A drone's wing slides onto its fuselage along a tube, and a carbon dowel further forward fixes its angle. This part holds the dowel in the wing. Each aircraft has two, so 400 a year.

Datum: the dowel's axis where it crosses the root joint; distances outboard.
- The root rib is plywood, from 0 to 3 mm. Its opening is a 10.3 mm square with the two upper corners cut by 2.6 mm.
- The dowel is 6 mm across and 30 long, and stands 10 mm proud of the joint. It must lie parallel to the tube, so it falls 2.8 degrees outboard from the rib's normal.
- Room behind the rib: 17 mm wide, 8.2 mm above the axis, as far as 25 mm from the joint.
- Load: up to 365 N up or down on the dowel, in a tail-first landing.
- The dowel is glued in without a jig.

Without a jig, the part itself has to set the dowel's angle and depth. The bore is therefore printed at 2.8 degrees to the flange's normal and 20 mm deep, then reamed to 6.1 mm, and the dowel is pushed in until it stops. That leaves 10 mm proud.

The tilt matters, so the block must not go in upside down. Its 10 mm spigot has the same two cut corners as the rib's opening and enters only one way. A flange, 16 mm square and 2 mm thick, lies on the rib's back and squares the block up.

With 365 N at the middle of the proud length, the bore's mouth sees roughly 17 MPa, which PA12 carries. The barrel is 10 mm across, so nearly 2 mm of wall surrounds the dowel.

A blind bore would trap glue and push the dowel back out, so a 2 mm hole vents its floor. Sintering makes the skewed bore and the keyed spigot together. But it holds a hole only to about 0.2 mm either way, and the dowel has 0.1 mm of play: of bores sintered at 6.1 mm, some would refuse the dowel and others would let it tilt. The bore is therefore sintered at 5.8 mm, which comes out at 6.0 mm at most, and a bottoming reamer opens it to 6.1 mm right down to its floor. The reamer follows the sintered bore, and so keeps its tilt.

The model, in CadQuery:

```python
"""Dowel block."""

import cadquery as cq

GLUE = 0.15
PLY = 3
DIHEDRAL = 2.8
DOWEL_LENGTH = 30
DOWEL_PROUD = 10
PILOT_D = 10
DOWEL_BORE = 6.1  # reamed, right down to its floor
REAMING = 0.3  # the bore is sintered that much narrower
DOWEL_KEY = (10, 2.5)
DOWEL_FLANGE = (16, 2)


def dowel_key(play=0):
    """The dowel block's spigot: its upper corners are cut, so that it enters the rib only one way up."""
    side, corner = DOWEL_KEY
    return (
        cq.Sketch()
        .rect(side + 2 * play, side + 2 * play)
        .vertices(">Y")
        .chamfer(corner + 0.6 * play)
        .reset()
    )


def on_dowel_axis(body):
    """Tips a body from the z axis onto the dowel's axis."""
    return body.rotate((0, 0, 0), (1, 0, 0), -90 - DIHEDRAL)


depth = DOWEL_LENGTH - DOWEL_PROUD
flange = (
    cq.Workplane("XZ", origin=(0, PLY + GLUE, 0))
    .rect(DOWEL_FLANGE[0], DOWEL_FLANGE[0])
    .extrude(-DOWEL_FLANGE[1])
    .edges("|Y")
    .fillet(2)
)
key = (
    cq.Workplane("XZ", origin=(0, PLY + GLUE, 0))
    .placeSketch(dowel_key())
    .extrude(PLY)
    .faces("<Y")
    .edges()
    .chamfer(0.4)
)
pilot = (
    cq.Workplane("XY", origin=(0, 0, PLY + 1))
    .circle(PILOT_D / 2)
    .extrude(depth - PLY + 1)
)

bore_r = (DOWEL_BORE - REAMING) / 2
sink_r = DOWEL_BORE / 2 + 0.6
bore = (
    cq.Workplane("XZ")
    .polyline(
        [
            (0, -1),
            (sink_r, -1),
            (sink_r, 0),
            (bore_r, sink_r - bore_r),
            (bore_r, depth),
            (1, depth),  # lets the glue out
            (1, DOWEL_LENGTH),
            (0, DOWEL_LENGTH),
        ]
    )
    .close()
    .revolve(360, (0, 0, 0), (0, 1, 0))
)

result = flange.union(key).union(on_dowel_axis(pilot)).cut(on_dowel_axis(bore))
```
